The front left wheel of our court robot needs a guard that meets fences and other robots before the wheel does.

Datum: the robot's middle plane (x, positive to the left here), the centre line of the front cross tube (y, forward) and that tube's underside (z), which is 47.6 mm above the floor. The tube is 12.7 mm square aluminium with a 1.5 mm wall and ends at x = 266; a post of the same section closes the corner to x = 278. The wheel is 152 mm in diameter, its axle at y = -42, and its side plates stand at x = 291 and 337; hub bolts within 28 mm of the axle's centre line stand out to x = 351. To come off, it slides 19 mm outward and then lifts, so leave that path open.

The guard's contact faces should lie 360 to 380 mm out and 100 to 120 mm forward. Keep 20 mm clear of the floor. Loads are knocks from ahead and from the side. Two needed yearly.

A knock should bend the guard a little and not crack it, so I choose 3.04 mm stainless 304, laser-cut and bent. It lies under the cross tube on four 4 mm rivets, 33 mm apart from x = 160 to 259, which spreads the pull over the thin tube wall.

From there a neck runs forward on the inner side of the wheel. It is 64 mm wide at the tube, where a shove on the front has its longest lever, and narrows to about 20 mm at the front bar. The bar turns the corner and runs back beside the front of the wheel. Its inner edge is at x = 357, and the wheel's outer plate reaches 356 when slid out, so the wheel still lifts away. Its hub bolts then reach 370, but they pass 11 mm behind the bar's end at y = -3.

Two flanges bent down, 22 mm deep overall, stiffen the bar and give broad contact faces at x = 371 and y = 108. They stay 25.6 mm above the floor. Each has two small slots.

CAD program (CadQuery, mm):

```python
"""Front left guard.

The origin is the brief's datum, but x runs to the robot's right here, so the guard lies at negative x."""

import math

import cadquery as cq

TUBE = 12.7
HALF = TUBE / 2
PLATE = 3.04
STEEL_RIVET_HOLE = 4.1
GUARD_X, GUARD_W, GUARD_H = 371.0, 14.0, 22.0  # to bear a knock
GUARD_ROOT_X, GUARD_RIVET_X, GUARD_END_X = (150.0, 278.0), (160.0, 193.0, 226.0, 259.0), (291.0, 348.0)
GUARD_NECK_X = {"rear": 262.0, "front": 220.0}  # the long front neck is wider
GUARD_HEEL = 11.5  # from the cross tube's middle to the root's inner edge
GUARD_REACH = {"rear": 39.0, "front": 108.0}  # from the cross tube's middle to the end flange's outer face
GUARD_SIDE, GUARD_SLOT = (33.0, 111.0), (8.0, 4.5)


def fold(width, t):
    """Makes a slotted flange of sheet of thickness t, bent down at a radius of t.

    The bend starts along the x axis, and the flange faces +y."""
    bend, c = 2 * t, math.sqrt(0.5)
    flange = (
        cq.Workplane("YZ")
        .moveTo(0, 0)
        .threePointArc((bend * c, bend * c - bend), (bend, -bend))
        .lineTo(bend, -GUARD_H)
        .lineTo(t, -GUARD_H)
        .lineTo(t, -bend)
        .threePointArc((t * c, t * c - bend), (0, -t))
        .close()
        .extrude(width / 2, both=True)
        .faces("<Z").edges("|Y").fillet(3)
    )
    slots = (
        cq.Workplane("XZ")
        .pushPoints([(s * width / 5, 7 - GUARD_H) for s in (-1, 1)])
        .slot2D(*GUARD_SLOT)
        .extrude(-2 * bend)
    )
    return flange.cut(slots)


side = -1
end = "front"

reach, bend = GUARD_REACH[end], 2 * PLATE
(r0, r1), (e0, e1), (s0, s1) = GUARD_ROOT_X, GUARD_END_X, GUARD_SIDE
edge_x, edge_y = GUARD_X - bend, reach - bend
inner_x, inner_y = GUARD_X - GUARD_W, reach - GUARD_W
outline = [(r0, -GUARD_HEEL), (r0, HALF), (GUARD_NECK_X[end], HALF), (e0 - 2, edge_y), (e1 + 2, edge_y), (edge_x, reach - s0 + 2), (edge_x, reach - s1),
           (inner_x, reach - s1), (inner_x, reach - s0 - 2), (e1 - 4, inner_y), (e0 + 12, inner_y), (r1 + 6, HALF), (r1, -GUARD_HEEL)]

plate = (
    cq.Workplane("XY")
    .polyline([(side * x, y) for x, y in outline])
    .close()
    .pushPoints([(side * x, 0) for x in GUARD_RIVET_X])
    .circle(STEEL_RIVET_HOLE / 2)
    .extrude(-PLATE)
)
end_flange = fold(e1 - e0, PLATE).translate((side * (e0 + e1) / 2, edge_y, 0))
side_flange = (
    fold(s1 - s0, PLATE)
    .rotate((0, 0, 0), (0, 0, 1), -side * 90)
    .translate((side * edge_x, reach - (s0 + s1) / 2, 0))
)

result = plate.union(end_flange).union(side_flange)
```
